A file drawer's box is 556 mm long and 354.1 mm wide outside, and that width must hold even when the stock varies in thickness, because ball slides run on both sides. This part is its side wall, the same for left and right. The end walls finish flush with its ends; each has a tongue 6 mm thick, set 9 mm in from the box's end and reaching to 9.2 mm from the side's outer face. A bottom sheet, nominally 6 mm thick, enters from inside with its underside 10 mm above the lower edge. The slide's rail takes three 4 x 13 mm screws through 1.2 mm steel, 24 mm above the lower edge, at mid-length and 240 mm either way. The cabinet rail above is 265 mm over the box's lower edge. Each side carries about 190 N in a heated home; 80 a year.

Plywood keeps its size through the seasons, which a slide needs, and 15 mm gives the screws something to hold. They enter 11.8 mm, so about 3 mm remains over their tips.

All grooves are routed into the inner face until 9 mm is left, measured from the outer face; in a sheet of exactly 15 mm they are 6 mm deep. The bottom's groove is 6.8 mm wide, to accept a sheet that runs thick. Upright grooves, 6.2 mm wide, take the tongues of the end walls.

Plywood sold as 15 mm varies, so the last 9 mm at each end is routed to 14 mm, measured from the outer face. The end wall's shoulder sits on that seat, and the box comes out equally wide from thick or thin sheet. Grooves of a fixed 6 mm depth would spoil this: in a sheet over 15.2 mm the tongue would meet the groove's floor before the shoulder sat.

A height of 245 mm supports the folders and passes 20 mm under the cabinet rail. The screw pilots are symmetrical about mid-length, so one part serves both sides.

The part in CadQuery (millimetres):

```python
"""Deep box side."""

import cadquery as cq

BOX_PLY = 15
BOTTOM_PLY = 6
FIT = 0.2
HOUSING = 6
PLY_FIT = 0.8  # play of a groove for plywood, which may run that much over its thickness
SCREW_PILOT = 2.8
SLIDE_SCREW_L = 13  # leaves 3 of a drawer's side over its tip
BUMPER_H = 3
SLIDE_L = 550
SLIDE_STEEL = 1.2
DRAWER_HOLES = (35, 275, 515)
SLIDE_Z = 24
BOX_L = SLIDE_L + 2 * BUMPER_H  # a box stands out past its slides, so that its front shuts on the bumpers
DEEP_H = 245
BOTTOM_Z = 10
TONGUE = 6
BOX_SEAT = 14  # a side is routed to this at the corners, so that a box is as wide from thick or thin plywood
SIGNS = (-1, 1)

LOCK_GROOVE = (BOX_L / 2 - BOX_PLY - FIT, BOX_L / 2 - BOX_PLY + TONGUE)
height = DEEP_H

side = cq.Workplane("XY").box(BOX_PLY, BOX_L, height, centered=(False, True, False))

bottom_groove = cq.Workplane("XY", origin=(BOX_PLY - HOUSING, 0, BOTTOM_Z)).box(
    HOUSING, BOX_L, BOTTOM_PLY + PLY_FIT, centered=(False, True, False)
)

lock_grooves = (
    cq.Workplane("XY")
    .pushPoints([(BOX_PLY - HOUSING / 2, s * sum(LOCK_GROOVE) / 2) for s in SIGNS])
    .rect(HOUSING, LOCK_GROOVE[1] - LOCK_GROOVE[0])
    .extrude(height)
)

# seat for the end's shoulder
seats = (
    cq.Workplane("XY")
    .pushPoints([((BOX_SEAT + BOX_PLY) / 2, s * (LOCK_GROOVE[1] + BOX_L / 2) / 2) for s in SIGNS])
    .rect(BOX_PLY - BOX_SEAT, BOX_L / 2 - LOCK_GROOVE[1])
    .extrude(height)
)

screw_holes = (
    cq.Workplane("YZ")
    .pushPoints([(y - SLIDE_L / 2, SLIDE_Z) for y in DRAWER_HOLES])
    .circle(SCREW_PILOT / 2)
    .extrude(SLIDE_SCREW_L - SLIDE_STEEL + 0.5)
)

result = side.cut(bottom_groove).cut(lock_grooves).cut(seats).cut(screw_holes)
```
